Lifting deck drive: a shaft ends in two cranks, each moving a roller in a slotted yoke through 50 mm. Design the crank; 400 are needed a year.

Measure from the shaft's shoulder. Beyond it the shaft is 20 mm in diameter and 27 mm long, with a 6 × 6 × 22 key centred 14 mm out. A bearing collar of 34 mm diameter ends 1.5 mm before the shoulder and turns with the shaft. The yoke's near face is 30 mm out.

The roller is a bought cam follower, 32 × 14 mm, on a 12 mm stud: 12 mm plain, then 13 mm of M12 × 1.5. Its middle sits 8 mm off the face it is screwed to, and must run 36 mm beyond the shoulder. It carries 1.8 kN, or about 45 N m at the shaft. Both cranks must stand at the same angle.

The roller's place puts the crank's front face at 36 − 8 = 28 mm, which leaves 2 mm to the yoke. Half of the 50 mm stroke gives the throw, 25 mm.

I make it a plain disc, turned from C45 bar: 76 mm in diameter, so that 7 mm of wall remains outside the stud's hole. The disc is 25 mm thick, the stud's full length, and a 3 mm boss of 32 mm diameter meets the shoulder and holds the disc off the bearing. The hole is reamed where the stud is plain and tapped behind.

The keyway is broached in line with the roller's hole, so two equal cranks on aligned shaft keys stand at the same angle. At 45 N m the key bears with 4.5 kN on 2.5 × 16 mm, about 110 MPa, which C45 takes. An M8 set screw from the rim keeps the crank from sliding off.

The model, in build123d:

```python
"""Crank. Its boss meets the shaft's shoulder at z = 0; follower and keyway lie toward +y."""

from build123d import *

X, Y, Z = Vector(1, 0, 0), Vector(0, 1, 0), Vector(0, 0, 1)
CUT, ADD = Mode.SUBTRACT, Mode.ADD
KEYS = {18: (6, 6, 3.5, 50), 20: (6, 6, 3.5, 22), 25: (8, 7, 4, 36)}  # DIN 6885: width, height, depth in the shaft, length
THROW = 25
CRANK_D = 76
CRANK_T = 25
CRANK_BOSS = 3
CRANK_BORE = 20
FOLLOWER_STUD = 12


def at(x=0, y=0, z=0, up=Z, right=None):
    """A place whose z points along up."""
    return Location(Plane((x, y, z), x_dir=right or (Y if abs(Vector(up).X) > 0.999 else X), z_dir=up))


def block(xs, ys, zs, mode=ADD):
    with Locations((sum(xs) / 2, sum(ys) / 2, sum(zs) / 2)):
        Box(abs(xs[1] - xs[0]), abs(ys[1] - ys[0]), abs(zs[1] - zs[0]), mode=mode)


def bore(places, d, depth):
    """Holes that sink from each place against its z."""
    with Locations(*places):
        Cylinder(d / 2, depth, align=(Align.CENTER, Align.CENTER, Align.MAX), mode=CUT)


def turned(points, mode=ADD):
    """Revolves a half section of (radius, z) points about z."""
    with BuildSketch(Plane.XZ, mode=Mode.PRIVATE) as half:
        Polygon(*points, align=None)
    revolve(half.sketch, Axis.Z, mode=mode)


def pair(value, middle=0):
    return middle - value, middle + value


def hub_keyway(d):
    """How far a hub's keyway reaches from the axis."""
    _, high, deep, _ = KEYS[d]
    return d / 2 - deep + high + 0.3


def keyed_bore(d, z0, z1):
    bore([at(z=z1)], d, z1 - z0)
    block(pair(KEYS[d][0] / 2), (0, hub_keyway(d)), (z0, z1), CUT)


r, top, hole = CRANK_D / 2, CRANK_BOSS + CRANK_T, CRANK_BORE / 2
with BuildPart() as crank:
    turned([(hole + 0.5, 0), (16, 0), (16, CRANK_BOSS), (r - 1, CRANK_BOSS), (r, CRANK_BOSS + 1), (r, top - 1), (r - 1, top), (hole, top), (hole, 0.5)])
    keyed_bore(CRANK_BORE, 0, top)
    bore([at(0, THROW, top)], FOLLOWER_STUD, CRANK_T)
    bore([at(r, 0, CRANK_BOSS + CRANK_T / 2, X)], 8, r)

result = crank.part
```
